Six of these hang a battery tray under a drone's body and pass the landing load up to it.

- Length: the facing surfaces of body plate and tray are 140 mm apart.
- Each plate has a 3.4 mm hole on the rod's axis. The body plate is 3 mm thick, the tray 2 mm.
- Load: a hard touchdown is estimated at 2.9 kN. Assume that two of the six take it all, 1.45 kN each in compression.
- The rods are in plain view, outdoors in dry weather.
- Needed: 72 a year.

A slender column under 1.45 kN is a buckling question first. In aluminium 6061, 6 mm in diameter, the Euler load with hinged ends is π² x 69,000 x 63.6 / 140² = 2.2 kN, half as much again as needed. A 5 mm rod would buckle at 1.07 kN.

The 6 mm also leaves 1.5 mm of wall round an M3 thread. At that section the stress is 1,450 / 21.2 mm² = 68 MPa, far below yield.

The rod is sawn from drawn bar, faced to 140 mm and tapped M3 at both ends. The thread is 10 mm deep, with 1.5 mm more for the tap's run-out, so an M3 x 10 screw through either plate can't bottom. Edges get a 0.3 mm chamfer. Red anodising protects the surface and gives the visible rods their colour.

The model, in build123d:

```python
"""Rod."""

from build123d import *

M3 = 3
M3_CORE = 2.5
TAP_RUNOUT = 1.5  # drilled deeper than a blind thread
EDGE = 0.3
ROD_D = 6
ROD_L = 140
ROD_THREAD = 10
LOW = (Align.CENTER, Align.CENTER, Align.MIN)
length = ROD_L

with BuildPart() as rod:
    Cylinder(ROD_D / 2, length, align=LOW)
    chamfer(rod.edges().filter_by(GeomType.CIRCLE), EDGE)
    with Locations(Plane.XY.offset(length), -Plane.XY):
        CounterBoreHole(M3_CORE / 2, M3 / 2, ROD_THREAD, ROD_THREAD + TAP_RUNOUT)

result = rod.part
```
